When a lapping machine's upper plate comes down, two latches on it must find a drum in the centre, which then turns the plate. Alumina slurry splashes the drum. Heights in mm are from the top of the sun gear beneath it, which turns at another speed.

- Sit on a 40 shaft with a key 12 wide, resting on a sleeve at z 17. The shaft ends at z 78, where an M12 screw and a 56 washer hold the drum. A rubber plug for a hole of 60, pressed in from above, keeps slurry off them.
- Cover a seal collar below, diameter 104, top z 15, with a V-ring of 118 round it.
- Centre a guide ring of 176 bore.
- Take two opposite latches, 19 wide and 24 high, with tips 77 from the axis. With the plate down they lie at z 37 to 61, or 10 lower when plates are worn.
- Let them enter at least 140 before the plate lands.
- Come off sideways under the raised plate at z 269.
- 580 N m in a jam.
- 60 a year.

Two demands set the height. To take the latches 140 early, its full diameter must reach z 177. To pass between the shaft's end and the raised plate, the drum may be no more than 269 − 78 = 191 high. It is 187 high, and reaches z 178 below its crown.

It is turned from C45 and chrome-plated against slurry. The outside is 172, 2 clear of the guide ring all round, with a crown that tapers to 152 to lead the ring on.

Four slots let a latch drop in within a quarter turn. They are 20 wide and flare to 30 at the top. A jam presses each latch with 580/0.0815/2 = 3,560 N, about 20 MPa on the slot's wall. Below, the slots run out into a narrower neck, so slurry falls out instead of packing.

A skirt of 126 bore hangs round the seal collar. The screw and its washer lie at the bottom of a well of 60, which the plug shuts.

The part in CadQuery (millimetres):

```python
"""Drum. z = 0 is its lower edge, 3 above the top of the sun gear; DRUM_Z, DRUM_TOP, DRUM_SEAT and DRUM_CAP are heights from the floor, 1076 below that top."""

import cadquery as cq

DRUM_D, DRUM_Z, DRUM_TOP, DRUM_NECK_D, DRUM_NECK_H = 172, 1079, 1266, 150, 17
DRUM_SLOTS, DRUM_SLOT_W, DRUM_SLOT_DEEP, DRUM_FLARE, DRUM_CROWN = 4, 20, 12, 5, 12
DRUM_SEAT, DRUM_CAP, DRUM_WELL_D = 1093, 1155, 60  # the shaft ends low enough for the drum to come off under the raised plate
DRUM_SKIRT_BORE = 126
DRUM_SHAFT_D = 40
KEYS = {11: (4, 4, 2.5), 16: (5, 5, 3), 18: (6, 6, 3.5), 24: (8, 7, 4), 28: (8, 7, 4), 35: (10, 8, 5), 40: (12, 8, 5), 42: (12, 8, 5), 58: (12, 8, 5), 95: (20, 12, 7.5)}  # by shaft: width, height, depth in the shaft; DIN 6885, but smaller for 58 and 95
KEYWAY_PLAY = 0.3  # over the key's back


def section(*points):
    """Half the section of a round piece, through (diameter, z)."""
    return cq.Workplane("XZ").polyline([(d / 2, z) for d, z in points]).close()


def keyway_reach(bore):
    _, high, sunk = KEYS[bore]
    return bore / 2 + high - sunk + KEYWAY_PLAY


def keyway(bore, z0, z1):
    return cq.Workplane("XY", origin=(0, 0, z0)).box(keyway_reach(bore), KEYS[bore][0], z1 - z0, centered=(False, True, False))


def drum_slot():
    """One wall of a slot, as (across, z) from below; it flares to lead the latch in."""
    w, top = DRUM_SLOT_W / 2, DRUM_TOP - DRUM_Z
    return [(w, DRUM_NECK_H), (w, top - DRUM_CROWN), (w + DRUM_FLARE, top)]


top, seat, cap = DRUM_TOP - DRUM_Z, DRUM_SEAT - DRUM_Z, DRUM_CAP - DRUM_Z
slot = (
    cq.Workplane("YZ", origin=(DRUM_D / 2 - DRUM_SLOT_DEEP, 0, 0))
    .polyline(drum_slot() + [(-w, z) for w, z in drum_slot()[::-1]])
    .close()
    .extrude(DRUM_SLOT_DEEP)
)

result = section(
    (DRUM_SHAFT_D, seat + 1), (DRUM_SHAFT_D + 2, seat), (DRUM_SKIRT_BORE, seat), (DRUM_SKIRT_BORE, 0),
    (DRUM_NECK_D - 4, 0), (DRUM_NECK_D - 4, DRUM_NECK_H), (DRUM_D - 6, DRUM_NECK_H), (DRUM_D, DRUM_NECK_H + 3),
    (DRUM_D, top - DRUM_CROWN), (DRUM_D - 20, top), (DRUM_WELL_D, top), (DRUM_WELL_D, cap), (DRUM_SHAFT_D, cap),
).revolve(360, (0, 0, 0), (0, 1, 0))
for k in range(DRUM_SLOTS):
    result = result.cut(slot.rotate((0, 0, 0), (0, 0, 1), 360 * k / DRUM_SLOTS))
result = result.cut(keyway(DRUM_SHAFT_D, seat, cap))
```
